This link hangs a vertical tool drive from a robot's forearm; a rod keeps it level. Datum: pivot axis, arm's middle plane; x forward, z up.

- Pivot: a 35 mm shaft, clamped by 43 mm collars 52 mm apart. The fork's gap is 66 mm.
- Rod pin: 25 mm, at x 273, z 177, held between y 60 and y 96. Rod force 3.9 kN either way.
- Tool drive at x 210, fitted from below: flange 147 across, seated at z −105, twelve M6 on a 135 circle, pilot 118. Its motor, 106 across corners, stands above.
- A hose guide fits round a 164 mm rim ending at z −132, with three radial M4.
- Valve plate: two M6, 36 apart, at x 210, z −14, y −91.
- Gauge pin, which sets the drive's zero: 6 mm, radial, at x 210, z −92, on the +y side.
- 50 kg hangs from the drive. Low weight matters. 300 a year.

The rod pulls high up on one side, the pivot holds in the middle, and the motor stands between them. The force has to go round the motor, so I put the motor in a cup and let the cup's wall carry it.

The wall is 21 mm, 174 over 132, which still clears the motor's 106 mm corners. The rod's lug flares into the cup's rim. A tongue about 44 mm thick runs back to the pivot, blended at R8 where it leaves the cup, since the load reverses there. At the pivot it widens to 60 mm, with recesses 4 mm deep that seat the collars 52 mm apart.

Below, the drive slides into a 118 mm bore and against a seat wide enough for its M6 threads. The rim for the hose guide is milled round the same axis.

A356 in sand gives cup, lug and tongue in one light piece at 300 a year. One core forms the bore and the cup.

The model, in build123d:

```python
"""Wrist."""

import math
from functools import cache
from typing import NamedTuple
from build123d import *

WRIST_X = 210
FRONT_CRANK, FRONT_CRANK_ANGLE = 325, 33
DRAFT = 1.5
STOCK = 3  # left on cast faces that are machined
LEAD = 0.8  # chamfer at the mouth of a seat
EDGE = 0.5  # break on a cut edge that a hand meets
DRILL_POINT = 140


class Thread(NamedTuple):
    pitch: float
    clearance: float
    head: float
    key: float


M = {3: Thread(0.5, 3.4, 5.5, 2.5), 4: Thread(0.7, 4.5, 7, 3), 5: Thread(0.8, 5.5, 8.5, 4), 6: Thread(1, 6.6, 10, 5),
     8: Thread(1.25, 9, 13, 6), 10: Thread(1.5, 11, 16, 8), 12: Thread(1.75, 13.5, 18, 10), 16: Thread(2, 18, 24, 14)}


class Reducer(NamedTuple):
    """Lengths count from the face of the case's flange that is screwed down."""
    flange: float
    flange_t: float
    spigot: float
    spigot_l: float
    circle: float
    bolts: int
    m: int
    nose_l: float
    carrier: float
    out: float
    out_circle: float
    out_bolts: int
    out_m: int
    dowel: float
    bore: float
    motor: float  # back to the motor's flange
    ratio: float
    seal: float  # the O-ring in the output face, inside its screws
    input_screw: int


J4 = Reducer(147, 15, 108, 28, 135, 12, 6, 6, 80, 27, 48, 7, 8, 6, 24, 73, 81, 29, 40)
SMALL_ZERO_PIN = 6


class RodEnd(NamedTuple):
    """An overhung pin in its lug, and the eye that turns on it."""
    lug_y: float  # the lug's near face
    lug_t: float
    pin: float  # in the lug
    seat: float  # the eye's bore
    lip: float
    lip_d: float


ROD_BEARING = (25, 52, 15)
REAR_BEARING = (30, 55, 34)
FRONT_END = RodEnd(60, 36, ROD_BEARING[0], ROD_BEARING[1], 6, 46)
REAR_END = RodEnd(22, 50, 42, REAR_BEARING[1], 4.5, 48)
LUG_D = 82
WRIST_SHAFT_D = 35
WRIST_COLLAR_D, TONGUE_RECESS = 43, 4
TONGUE_D, TONGUE_W, WRIST_LUG_T = 84, 60, 24
CUP_D, CUP_TOP, CUP_STEP = 174, 22, -48
CUP_BORE, TONGUE_ROOT_R, LUG_ROOT_R = 132, 8, 12  # the cup's wall leads the rod's pull from the lug to the tongue
LUG_FOOT = [(143, 49, -30), (160, 0, 16), (268, 0, 16), (291, 37, -20)]  # circles: the lug flares into the cup's rim
BARREL_D, BARREL_END, J4_SEAT = 162, -132, -105
RIM_D, RIM_L = 164, 26  # the barrel's milled end, which bears the hose guide
ADAPTER_D = 118
VALVE_PAD_Y, VALVE_PAD_Z, VALVE_PAD_PITCH = -91, -14, 36
J4_ZERO_Z = -92
HUB_TABS = (0, 120, 240)
TAB_LAP = 11
WAYS = {"+X": (1, 0, 0), "-X": (-1, 0, 0), "+Y": (0, 1, 0), "-Y": (0, -1, 0), "+Z": (0, 0, 1), "-Z": (0, 0, -1)}


def polar(r, angle, x=0, y=0):
    return x + r * math.cos(math.radians(angle)), y + r * math.sin(math.radians(angle))


def facing(x, y, z, out):
    """A place on a face; its z points out of the metal."""
    return Plane((x, y, z), x_dir=(0, 1, 0) if "X" in out else (1, 0, 0), z_dir=WAYS[out]).location


def sunk(places, depth):
    return [p * Pos(0, 0, -depth) for p in places]


def flipped(places):
    return [p * Rot(180, 0, 0) for p in places]


def ring(face, d, count, start=0, step=None):
    return [face * Pos(*polar(d / 2, start + k * (step or 360 / count))) for k in range(count)]


def belt(circles):
    """The outline of a belt laid anticlockwise round circles (x, y, r); a negative r bends it inward."""
    runs = []
    for (x0, y0, r0), (x1, y1, r1) in zip(circles, circles[1:] + circles[:1]):
        way = math.atan2(y1 - y0, x1 - x0) - math.asin((r1 - r0) / math.hypot(x1 - x0, y1 - y0))
        right = Vector(math.sin(way), -math.cos(way))
        runs.append((Vector(x0, y0) + right * r0, Vector(x1, y1) + right * r1))
    with BuildSketch() as outline:
        with BuildLine():
            for (a, b), (c, _) in zip(runs, runs[1:] + runs[:1]):
                Line(a, b)
                TangentArc(b, c, tangent=b - a)
        make_face()
    return outline.face()


def pad(w, h, r, x=0, y=0):
    return belt([(x + i * (w / 2 - r), y + j * (h / 2 - r), r) for i, j in ((1, 1), (-1, 1), (-1, -1), (1, -1))])


def disc(d, x=0, y=0):
    return Face(Wire.make_circle(d / 2, Plane((x, y, 0))))


def arc_slot(r, first, last, width, centre=(0, 0)):
    with BuildSketch() as slot:
        with BuildLine(mode=Mode.PRIVATE) as line:
            CenterArc(centre, r, first, last - first)
        SlotArc(line.edge(), width)
    return slot.face()


def slab(outline, below, above, edge=0, draft=DRAFT):
    """A cast plate: drafted both ways from its outline at z = 0, with rounded edges."""
    with BuildPart() as cast:
        for height in (above, -below):
            if height:
                half = Solid.extrude_taper(outline if outline.normal_at().Z > 0 else -outline, (0, 0, abs(height)), draft)
                if edge:
                    half = half.fillet(edge, half.faces().sort_by(Axis.Z)[-1].edges())
                add(half if height > 0 else half.mirror(Plane.XY))
    return cast.part


def drafted(width, height, draft=DRAFT):
    """What the draft leaves of a cast width at a height."""
    return round(width - 2 * height * math.tan(math.radians(draft)), 1)


def blend(radius):
    """Fillets the corners where the last feature has met the casting."""
    fillet(edges(Select.NEW), radius)


def turned(*profile):
    """A body of revolution about z from (diameter, z) or (diameter, z, corner radius) points."""
    with BuildPart() as body:
        with BuildSketch(Plane.XZ) as section:
            Polygon(*[(p[0] / 2, p[1]) for p in profile], align=None)
            for d, z, r in (p for p in profile if len(p) == 3):
                fillet(section.vertices().sort_by_distance((d / 2, z))[0], r)
        revolve()
    return body.part


class Cut(NamedTuple):
    """A machined feature at each of its places."""
    how: str  # face, pocket, seat (a fitting bore), spigot, slot, lead (a bore's chamfer), rim (an outline's), edge (a straight one's), drill, counterbore, ream or tap
    at: list
    size: float | tuple  # a diameter, or (width, height); an edge's length along x, with the metal toward +y
    depth: float = 0
    above: float = 0  # stock over the place, which is cleared too
    cored: float = 0  # the hole that is there already
    through: bool = False
    point: float = 0  # the cone that a twist drill leaves in a counterbore's floor
    arc: tuple = ()  # a slot's radius round its place, and its first and last angle
    corner: float = 10  # of an oblong
    span: float = 360  # of a round rim, evenly about its place's x


def tap_drill(m):
    return round((m - M[m].pitch) * 10 + 0.01) / 10


def edge_break(cut):
    """The groove that a chamfer mill's point runs along a rim or an edge."""
    def vee(at):
        return (at - 2 * EDGE, EDGE), (at + 2 * EDGE, -3 * EDGE), (at + 6 * EDGE, EDGE)

    with BuildPart() as chip:
        if cut.how == "edge":
            with BuildSketch(Plane.YZ):
                Polygon(*vee(-4 * EDGE), align=None)
            extrude(amount=cut.size / 2, both=True)
        elif isinstance(cut.size, tuple):
            with BuildSketch(Plane.XZ) as section:
                Polygon(*vee(cut.size[0] / 2), align=None)
            sweep(section.sketch, pad(*cut.size, cut.corner).outer_wire())
        else:
            with BuildSketch(Plane.XZ.rotated((0, 0, -cut.span / 2))) as section:
                Polygon(*vee(cut.size / 2), align=None)
            revolve(section.sketch, revolution_arc=cut.span)
    return chip.part


def cutter_shape(cut):
    d, top = cut.size, cut.above
    if cut.how in ("rim", "edge"):
        return edge_break(cut)
    if isinstance(d, tuple):
        return Solid.extrude(pad(*d, cut.corner).moved(Pos(0, 0, -cut.depth)), (0, 0, cut.depth + top))
    if cut.how == "slot":
        return Solid.extrude(arc_slot(*cut.arc, d), (0, 0, -cut.depth))
    if cut.how == "spigot":
        return turned((d - 2 * LEAD, 0), (d, -LEAD), (d, -cut.depth), (d + 4 * STOCK, -cut.depth), (d + 4 * STOCK, 0))
    wall = [(d, top), (d, -cut.depth), (0, -cut.depth - cut.point)]
    if cut.how == "lead":
        wall = [(d + 2 * LEAD, 0), (d, -LEAD), (0, -LEAD)]
    elif cut.how == "seat":
        wall[:1] = [(d + 2 * LEAD, 0), (d, -LEAD)]
    elif cut.how in ("tap", "ream") and not cut.through:
        pilot, run_out = (tap_drill(d), 3 * M[d].pitch) if cut.how == "tap" else (d - 0.1, 2)
        point = pilot / 2 / math.tan(math.radians(DRILL_POINT / 2))
        wall[2:] = [(pilot, -cut.depth), (pilot, -cut.depth - run_out), (0, -cut.depth - run_out - point)]
    return turned((0, wall[0][1]), *wall)


def machine(cuts):
    """Takes the listed features off the part that is being built."""
    add([shape.moved(place) for cut in cuts for shape in [cutter_shape(cut)] for place in cut.at], mode=Mode.SUBTRACT)


def holes(at, m, depth, above=0):
    return Cut("drill", at, M[m].clearance, depth, above, through=True)


def tapped(at, m, depth, through=False):
    return Cut("tap", at, m, depth, through=through)


def cast_rim(at, d, height, draft=DRAFT, **words):
    """The broken edge of a round cast boss that is faced at a height over its widest place."""
    return Cut("rim", at, drafted(d, height, draft), **words)


def lug_edges(near, end):
    """Both rims of a rod lug that is drafted from its near face."""
    return [cast_rim([near], LUG_D, STOCK), cast_rim(flipped(sunk([near], end.lug_t)), LUG_D, end.lug_t + STOCK)]


def lug_cuts(near, end, bored_from_far=True):
    """Both faces and the pin's bore of a rod lug; the pin goes in from the near face."""
    far = near * Pos(0, 0, -end.lug_t) * Rot(180, 0, 0)
    bore = Cut("seat" if end is REAR_END else "ream", [far if bored_from_far else near], end.pin, end.lug_t + STOCK + 1, through=True)
    return [Cut("pocket", [near, far], LUG_D + 2, above=STOCK + 1), bore] + [Cut("lead", [near], end.pin)] * (end is REAR_END and bored_from_far)


FRONT_PIN = polar(FRONT_CRANK, FRONT_CRANK_ANGLE)
UPRIGHT = Rot(90, 0, 0)  # stands a lying outline up in the arm's plane


def upright(shape, y=0):
    return shape.moved(Pos(0, y, 0) * UPRIGHT)


def raised(shape, z, x=0, y=0):
    return shape.moved(Pos(x, y, z))


J4_SEAT_FACE = facing(WRIST_X, 0, J4_SEAT, "-Z")
J4_CASE_SCREWS = ring(J4_SEAT_FACE, J4.circle, J4.bolts, 180 / J4.bolts)
TONGUE_FACES = [facing(0, -TONGUE_W / 2, 0, "-Y"), facing(0, TONGUE_W / 2, 0, "+Y")]
WRIST_LUG = facing(FRONT_PIN[0], FRONT_END.lug_y, FRONT_PIN[1], "-Y")
VALVE_PAD = facing(WRIST_X, VALVE_PAD_Y, VALVE_PAD_Z, "-Y")
VALVE_PAD_TAPS = [VALVE_PAD * Pos(0, k * VALVE_PAD_PITCH / 2) for k in (-1, 1)]
WRIST_TIES = [facing(x, y, z, "-Y") for x, y, z in ((70, -24, -8), (100, -24, -20), (210, FRONT_END.lug_y, 50), (240, FRONT_END.lug_y, 85))]  # for the hold-down screws
BARREL_FACE = facing(WRIST_X, 0, BARREL_END, "-Z")
RIM_TAPS = [tapped([Pos(WRIST_X, 0, BARREL_END + TAB_LAP / 2) * Rot(0, 0, angle) * facing(0, -RIM_D / 2, 0, "-Y") for angle in HUB_TABS], 4, (RIM_D - J4.flange) / 2, True)]
WRIST_HOLES = [holes(WRIST_TIES, 6, 48)]
WRIST_CUTS = [
    Cut("face", TONGUE_FACES, TONGUE_D + 2, above=STOCK + 1),
    Cut("pocket", TONGUE_FACES, WRIST_COLLAR_D + 0.5, TONGUE_RECESS), Cut("lead", TONGUE_FACES, WRIST_COLLAR_D + 0.5),
    Cut("seat", sunk(TONGUE_FACES[1:], TONGUE_RECESS), WRIST_SHAFT_D, TONGUE_W - TONGUE_RECESS + 1, through=True), Cut("lead", sunk(TONGUE_FACES[:1], TONGUE_RECESS), WRIST_SHAFT_D),
    Cut("ream", [facing(WRIST_X, BARREL_D / 2, J4_ZERO_Z, "+Y")], SMALL_ZERO_PIN, 8),
    *lug_cuts(WRIST_LUG, FRONT_END),
    Cut("face", [VALVE_PAD], (56, 66), above=STOCK + 1), tapped(VALVE_PAD_TAPS, 6, 15),
    Cut("face", [BARREL_FACE], RIM_D + 2 * STOCK, above=STOCK + 3, cored=J4.flange - 6), Cut("spigot", [BARREL_FACE], RIM_D, RIM_L + 2),
    Cut("pocket", [J4_SEAT_FACE], J4.flange + 2, above=J4_SEAT - BARREL_END + 1, cored=ADAPTER_D - 2 * STOCK),
    Cut("seat", [J4_SEAT_FACE], ADAPTER_D, 44, cored=ADAPTER_D - 2 * STOCK, through=True),
    tapped(J4_CASE_SCREWS, 6, 17),
]
WRIST_EDGES = [cast_rim(TONGUE_FACES, TONGUE_D, TONGUE_W / 2), *lug_edges(WRIST_LUG, FRONT_END)]


def wrist_lug_outline(grow=0):
    return belt([(x, z, r + grow) for x, z, r in [(*FRONT_PIN, LUG_D / 2 - 4), *LUG_FOOT, (480, 40, -208)]])


@cache
def wrist_body():
    with BuildPart() as wrist:
        rim = [(RIM_D + 4, BARREL_END - STOCK), (RIM_D + 4, BARREL_END + RIM_L - 2), (BARREL_D, BARREL_END + RIM_L + 1)]
        add(raised(turned((0, BARREL_END - STOCK), *rim, (BARREL_D, CUP_STEP - 4), (CUP_D, CUP_STEP, 3), (CUP_D, CUP_TOP - 2.5, 4), (CUP_BORE - 6, CUP_TOP), (0, CUP_TOP)), 0, WRIST_X))
        add(upright(slab(belt([(0, 0, TONGUE_D / 2 - 4), (160, -52, 20), (160, 0, 18)]), 22, 22, 5)))
        blend(TONGUE_ROOT_R)
        add(upright(slab(disc(TONGUE_D), TONGUE_W / 2 + STOCK, TONGUE_W / 2 + STOCK)))
        blend(5)
        near = FRONT_END.lug_y + 2
        with BuildPart():
            add(upright(slab(wrist_lug_outline(), WRIST_LUG_T + 2 * LUG_ROOT_R, 0, 3), near - 2 * LUG_ROOT_R))
            with BuildSketch(Plane.YZ):
                with Locations((near, CUP_TOP - 2.5)):
                    RectangleRounded(CUP_D, FRONT_CRANK, LUG_ROOT_R, align=(Align.MAX, Align.MIN))
            extrude(amount=2 * WRIST_X, mode=Mode.SUBTRACT)
        add(upright(slab(disc(LUG_D, *FRONT_PIN), FRONT_END.lug_t + 2 * STOCK, 0), FRONT_END.lug_y - STOCK))
        add(upright(slab(pad(50, 60, 8, WRIST_X, VALVE_PAD_Z), 0, 20 + STOCK), VALVE_PAD_Y + 20))
    return wrist.part


@cache
def wrist_room():
    """The cored hollow: the tool drive's bore and the cup round its motor"""
    bore, skirt = ADAPTER_D - 2 * STOCK, J4.flange - 4
    return raised(turned((0, BARREL_END - STOCK), (skirt, BARREL_END - STOCK), (skirt, J4_SEAT - STOCK), (bore, J4_SEAT - STOCK), (bore, -72), (CUP_BORE, -54, 10),
                         (CUP_BORE, CUP_TOP), (2 * FRONT_END.lug_y, CUP_TOP + 14), (0, CUP_TOP + 14)), 0, WRIST_X)


with BuildPart() as wrist:
    add(wrist_body())
    add(wrist_room(), mode=Mode.SUBTRACT)
    machine(WRIST_HOLES + WRIST_CUTS + RIM_TAPS)
    machine(WRIST_EDGES)

result = wrist.part
```
